The open face of a reducer in a robot's wrist needs closing, to keep grease in and coolant spray out. The face is 238 mm across, with eighteen M8 screws on a 220 mm circle; the same screws clamp the reducer to the wrist, and their heads will bear on this part. At the centre a 46 mm shaft turns with its end flush with the face. Grease is pumped in on one side and let out on the other, through M10 headless plugs 8 mm long, 75 mm from the centre. Tools and castings may knock against it. One fits each robot, so 100 a year.

The cover lies in the clamping path of the reducer's screws, so its rim must be stiff and flat. It is turned from C45, 238 mm across, with a rim 8 mm thick and eighteen 9 mm holes.

Underneath, a recess 186 mm wide and 3 mm deep keeps it off the turning shaft. The ring left outside it, 26 mm wide, seals against the reducer's face with flange sealant and holds all the screws.

The recess would leave only 5 mm for the grease plugs' threads. So the middle is raised 4 mm on the outside, over a 196 mm circle, which gives 9 mm of M10 thread for the 8 mm plugs. The screw heads, 13 mm wide, still clear that step by 5.5 mm. The two plug holes lie opposite each other, 75 mm from the centre. Edges are chamfered 1 mm, and the cover is tumbled and painted. The ring's underside and a 15 mm spot under each screw head are masked and stay bare: the tightened screws stretch only about 0.15 mm, so paint that creeps there would slacken the reducer's joint. Once the screws are tight, their heads and the 1 mm of bare steel round each are painted over, or the coolant would rust it.

The part in FreeCAD (millimetres):

```python
"""Tilt cover."""

import math
import FreeCAD as App
import Part
from FreeCAD import Vector

LEAD = 1  # lead-in chamfer
PORT_PLUG = 10
CLEARANCE = 9


def polar(r, angle):
    return r * math.cos(math.radians(angle)), r * math.sin(math.radians(angle))


def circle(pcd, count, start=0):
    return [polar(pcd / 2, start + 360 * k / count) for k in range(count)]


TILT_FLANGE_D = 238
TILT_COVER_H = 8
TILT_BOLTS = circle(220, 18, 10)

SIDES = (-1, 1)  # of the centre, along Y
TILT_PORTS = [(0, side * 75) for side in SIDES]

# A turned profile of (radius, height) with its square outside corners chamfered
rim = TILT_FLANGE_D / 2
top = TILT_COVER_H + 4
TILT_COVER_PROFILE = [
    (0, 3),
    (93, 3),
    (93, LEAD),
    (93 + LEAD, 0),
    (rim - LEAD, 0),
    (rim, LEAD),
    (rim, TILT_COVER_H - LEAD),
    (rim - LEAD, TILT_COVER_H),
    (98, TILT_COVER_H),
    (98, top - LEAD),
    (98 - LEAD, top),
    (0, top),
]
points = [Vector(r, 0, z) for r, z in TILT_COVER_PROFILE]
profile = Part.Face(Part.makePolygon(points + points[:1]))
cover = profile.revolve(Vector(0, 0, 0), Vector(0, 0, 1), 360)

# Holes, with threads at their major diameter
holes = [Part.makeCylinder(CLEARANCE / 2, top + 2, Vector(x, y, -1)) for x, y in TILT_BOLTS]
holes += [Part.makeCylinder(PORT_PLUG / 2, top + 2, Vector(x, y, -1)) for x, y in TILT_PORTS]

result = cover.cut(holes)
Part.show(result)
```
